This ring joins a robot tool's base plate to a quick changer. Heights run down from the coupling face; angles are about its axis.

- Plate: top 24 mm down, round seat 80 mm across; four M5 screws on a 63 mm circle at 0°, 90°, 180° and 270°; two 4 mm dowels on a 60 mm circle at 45° and 225°, standing up 8.5 mm.
- Hardened locking insert: 64 mm flange 8.5 mm thick, 45.6 mm neck down to 15 mm, clamped by the same screw heads 6 mm down, clocked by a 3 mm dowel at radius 27.5 mm, 160°.
- Robot's pins: two of 8 mm on a 66 mm circle at 135° and 315°.
- Contact block on a face 37 mm out at 0°: M3 screws 12 mm each side, 11.7 mm down; 3 mm dowels 12 mm each side, 18.7 mm down.
- Air block, same distance at 270°: screws at 9 mm, 11.7 mm down; dowels at 12 mm, 6.2 mm down.
- Tilting moment 14 N·m; low mass; 200 a year.

The balls bear on the insert, so this ring only has to place things and carry 14 N·m. Aluminium 6061 does that at about a third of steel's mass. It is turned with its recess in one chucking, which keeps the insert's seat true to the outside, then drilled and given its two flats.

The recess is 64 mm wide to a shoulder at 8.5 mm, then 46 mm wide to 15.5 mm. That is 0.4 mm wider and 0.5 mm deeper than the insert's neck needs, so the insert seats on the shoulder alone. Each screw's 9 mm counterbore runs out into the recess, and its head can press on ring and insert together.

Beside the insert's flange the wall behind a flat is only 5 mm, and 1 mm at the counterbores of the screws at 0° and 270°. The M3 threads, 7 mm deep, lie clear of these and below the shoulder, where the wall that they enter is at least 14 mm thick. The pin holes are 8 mm across and 14 mm deep, and locate the robot directly.

CAD program (CadQuery, mm):

```python
"""Ring body."""

import math
import cadquery as cq

PITCH = {2: 0.4, 3: 0.5, 4: 0.7, 5: 0.8, 12: 1, 18: 1}
CLEARANCE = {2: 2.4, 3: 3.4, 4: 4.5, 5: 5.5}
DRILL_POINT = 0.3  # height of a 118 degree point, in diameters
DOWEL_SLIP = 4.03
SMALL_DOWEL_DEPTH = 4.5
SMALL_PRESS = 2.98
REAMER_STOCK, REAMER_ROOM = 0.2, 0.7
LEAD_IN = 0.3
RING_D, RING_H, RING_FLAT, RING_BORE, RING_EDGE = 80, 24, 37, 39, 0.5
RING_TURN = 45  # sets the pin and dowel holes midway between the screws
RING_PCD, RING_CBORE, RING_CBORE_DEPTH = 63, 9, 6  # each head lies flat on one seat, half in the ring and half in the insert
LOCATOR_PCD, LOCATOR_D = 66, 8
LOCATOR_DEPTH = 14
RING_DOWEL_PCD, RING_DOWEL_DEPTH = 60, 9.5
INSERT_D = 64
INSERT_FLANGE = 8.5
NECK_ROOM, NECK_ROOM_DEPTH = 46, 15.5
CLOCK_PCD = 55
CLOCK_ANGLE = 160
BLOCK_DROP = 0.2  # under the coupling face, so that the master seats on the ring alone
BLOCK_SCREW_Z = -11.5
BLOCK_THREAD = 7
BLOCK_DOWEL_Y, AIR_DOWEL_Z, CONTACT_DOWEL_Z = 12, -6, -18.5
AIR_SCREW_Y = 9
CONTACT_SCREW_Y = 12
SIDES = (1, -1)


def polar(radius, angle):
    return radius * math.cos(math.radians(angle)), radius * math.sin(math.radians(angle))


RING_HOLES = [polar(RING_PCD / 2, a) for a in range(0, 360, 90)]
LOCATORS = [polar(LOCATOR_PCD / 2, a - RING_TURN) for a in (0, 180)]
RING_DOWELS = [polar(RING_DOWEL_PCD / 2, a - RING_TURN) for a in (90, 270)]
CLOCK_DOWEL = polar(CLOCK_PCD / 2, CLOCK_ANGLE)


def turned(profile):
    """A turned body about z from its half section: corners (radius, z)."""
    return cq.Workplane("XZ").polyline(profile).close().revolve(360, (0, 0, 0), (0, 1, 0))


def drilled_end(d, depth):
    """The half section of a drilled hole's lower end."""
    return [(d / 2, -depth), (0, -depth - DRILL_POINT * d)]


def flat_hole(d, depth, lead):
    return turned([(0, 0), (d / 2 + lead, 0), (d / 2, -lead), (d / 2, -depth), (0, -depth)])


def dowel_hole(d, depth):
    drill = round(d) - REAMER_STOCK
    return turned([(0, 0), (d / 2 + LEAD_IN, 0), (d / 2, -LEAD_IN), (d / 2, -depth), (drill / 2, -depth)]
                  + drilled_end(drill, depth + REAMER_ROOM))


def tap_drill_depth(d, thread):
    return thread + 2 * PITCH[d]


def tapped_hole(d, thread):
    drill = d - PITCH[d]
    return turned([(0, 0), (d / 2, 0), (d / 2, -thread), (drill / 2, -thread)]
                  + drilled_end(drill, tap_drill_depth(d, thread)))


def cut_holes(body, workplane, points, hole):
    """Sink a hole into the body at each point of the workplane."""
    tool = hole.val()
    return body.copyWorkplane(workplane).pushPoints(points).cutEach(lambda loc: tool.moved(loc), True)


RING_OUTSIDE = [(RING_D / 2 - RING_EDGE, 0), (RING_D / 2, -RING_EDGE), (RING_D / 2, -RING_H)]
RING_INSIDE = [(INSERT_D / 2 + LEAD_IN, 0), (INSERT_D / 2, -LEAD_IN), (INSERT_D / 2, -INSERT_FLANGE), (NECK_ROOM / 2 + RING_EDGE, -INSERT_FLANGE),
               (NECK_ROOM / 2, -INSERT_FLANGE - RING_EDGE), (NECK_ROOM / 2, -NECK_ROOM_DEPTH), (RING_BORE / 2, -NECK_ROOM_DEPTH), (RING_BORE / 2, -RING_H)]
# points on the flats: (along the flat, z)
CONTACT_FLAT_HOLES = [(s * CONTACT_SCREW_Y, BLOCK_SCREW_Z - BLOCK_DROP) for s in SIDES]
AIR_FLAT_HOLES = [(s * AIR_SCREW_Y, BLOCK_SCREW_Z - BLOCK_DROP) for s in SIDES]
CONTACT_FLAT_DOWELS = [(s * BLOCK_DOWEL_Y, CONTACT_DOWEL_Z - BLOCK_DROP) for s in SIDES]
AIR_FLAT_DOWELS = [(s * BLOCK_DOWEL_Y, AIR_DOWEL_Z - BLOCK_DROP) for s in SIDES]

top = cq.Workplane("XY")
underside = cq.Workplane(cq.Plane(origin=(0, 0, -RING_H), xDir=(1, 0, 0), normal=(0, 0, -1)))
insert_seat = cq.Workplane("XY", origin=(0, 0, -INSERT_FLANGE))
contact_flat = cq.Workplane("YZ", origin=(RING_FLAT, 0, 0))
air_flat = cq.Workplane("XZ", origin=(0, -RING_FLAT, 0))

ring = turned(RING_OUTSIDE + RING_INSIDE[::-1])
beyond_flat = (
    cq.Workplane("XY")
    .box(RING_D, RING_D, RING_H, centered=(False, True, False))
    .translate((RING_FLAT, 0, -RING_H))
)
ring = ring.cut(beyond_flat).cut(beyond_flat.rotate((0, 0, 0), (0, 0, 1), -90))

ring = (
    ring.copyWorkplane(top)
    .pushPoints(RING_HOLES)
    .cboreHole(CLEARANCE[5], RING_CBORE, RING_CBORE_DEPTH)
)
ring = cut_holes(ring, top, LOCATORS, flat_hole(LOCATOR_D, LOCATOR_DEPTH, LEAD_IN))
# seen from below, y runs the other way
ring = cut_holes(ring, underside, [(x, -y) for x, y in RING_DOWELS], dowel_hole(DOWEL_SLIP, RING_DOWEL_DEPTH))
ring = cut_holes(ring, insert_seat, [CLOCK_DOWEL], dowel_hole(SMALL_PRESS, SMALL_DOWEL_DEPTH))
for flat, screws, dowels in ((contact_flat, CONTACT_FLAT_HOLES, CONTACT_FLAT_DOWELS), (air_flat, AIR_FLAT_HOLES, AIR_FLAT_DOWELS)):
    ring = cut_holes(ring, flat, screws, tapped_hole(3, BLOCK_THREAD))
    ring = cut_holes(ring, flat, dowels, dowel_hole(SMALL_PRESS, SMALL_DOWEL_DEPTH))

result = ring
```
